Pipettes up to 9.5 mm and scrapers enter a clear polystyrene culture flask through this neck, which also carries the screw cap and must seal against it at up to 0.6 N·m. Measured along its axis from the flask's front wall, it is welded at 0.3 mm to an upright pad, tilted 10° from square to the axis, with a 15 mm opening and a groove 0.65 wide and 0.25 deep on a 16.3 mm circle; its rim meets the cap's seat at 17.8 mm. The cap has a 20 × 3 mm right-hand single-start thread from 0.4 to 7.5 mm behind the rim, to be released in two turns, a sealing plug 15.4 mm across at 3.3 mm inside the rim, and a skirt of 20.4 mm least bore that begins at 4.8 mm; 5 million necks a year are sterilised by gamma.

To weld to the flask and stay clear, the neck is medical polystyrene. It is injection moulded in halves parted on its axis, which frees the thread, while a single polished pin forms the inside, so no seam crosses the seal.

The bore is 15 mm below the taper and narrows by 0.5° a side to about 14.7 mm at the root, so the pin draws out through the mouth. In the last 4 mm it opens to 16 mm. At 3.3 mm deep that taper measures 15.17 mm, which squeezes the plug by 0.12 mm a side.

Outside, the neck is 17.6 mm across, leaving 1.3 mm of wall at the throat and a thread 1.2 mm deep, drawn as a 20 mm band. The gate stud ends 9.9 mm from the axis, hidden under the skirt with about 0.3 mm to spare. The root is cut at 10° and carries a ridge 0.65 wide and 0.5 high, a fifth more than the groove holds. At full torque the weld sees about 2.2 MPa.

The part in OpenSCAD (millimetres):

```openscad
// Neck. Its axis is z, from the front wall. Bore and taper are finished by the core pin.

$fn = 96;
eps = 0.01;

WALL = 1.2;
RIDGE_W = 0.65;  // energy director as moulded
RIDGE_H = 0.5;
RIDGE_FLANK = 30;
CANT = 10;
NECK_D = 17.6;
PAD_H = 0.3;  // the neck is a moulding of its own, welded on this pad, since slides draw only square to the pull
NECK_L = 17.8;
LIP_H = 1.5;  // plain lip above the thread
FLANK_L = 1;  // the thread's end flanks
BORE_D = 15;
BORE_DRAFT = 0.5;
LEAD_IN = 0.5;  // the mouth's polished taper, in which the plug seals
TAPER_L = 4;
THREAD_D = 20;  // the maker's own round thread, 1.2 deep, right hand, one start; drawn as a solid band
PITCH = 3;
TURNS = 2;
STUD_AT = 7.5;  // gate stud on the parting line, under the cap's skirt
STUD_D = 1.6;
STUD_OUT = 9.9;
LINE_W = 0.2;  // the parting line along each side
WELD_R = (BORE_D + NECK_D) / 4;
THREAD_L = PITCH * TURNS;

r = NECK_D / 2;
crest = THREAD_D / 2;
bore = BORE_D / 2;
start = NECK_L - LIP_H - THREAD_L;
end = NECK_L - LIP_H;
throat = NECK_L - TAPER_L;
below = -2 * WALL;

// Puts children on the neck's weld face, upright on the front wall.
module on_root() {
    translate([0, 0, PAD_H]) rotate([CANT, 0, 0]) children();
}

// A weld's ridge, which rises from z = 0 along a circle in the middle of the neck's wall.
module weld_ring(height, flank) {
    base = RIDGE_W / 2;
    tip = base - height * tan(flank);
    rotate_extrude()
        translate([WELD_R, 0])
            polygon([[-base, -eps], [base, -eps], [base, 0], [tip, height], [-tip, height], [-base, 0]]);
}

module neck_body() {
    rotate_extrude()
        polygon([
            [r, below], [r, start - FLANK_L], [crest, start], [crest, end], [r, end + FLANK_L], [r, NECK_L],
            [bore + LEAD_IN, NECK_L], [bore, throat], [bore - (throat - below) * tan(BORE_DRAFT), below]
        ]);

    // parting lines
    for (x = [-r, r])
        translate([x, 0, 0]) cylinder(d = LINE_W, h = start);

    // gate stud
    translate([WELD_R, 0, STUD_AT]) rotate([0, 90, 0])
        cylinder(d = STUD_D, h = STUD_OUT - WELD_R);
}

module neck() {
    difference() {
        neck_body();
        on_root()
            translate([-THREAD_D, -THREAD_D, -THREAD_D])
                cube([2 * THREAD_D, 2 * THREAD_D, THREAD_D]);
    }
    on_root() rotate([180, 0, 0]) weld_ring(RIDGE_H, RIDGE_FLANK);
}

neck();
```
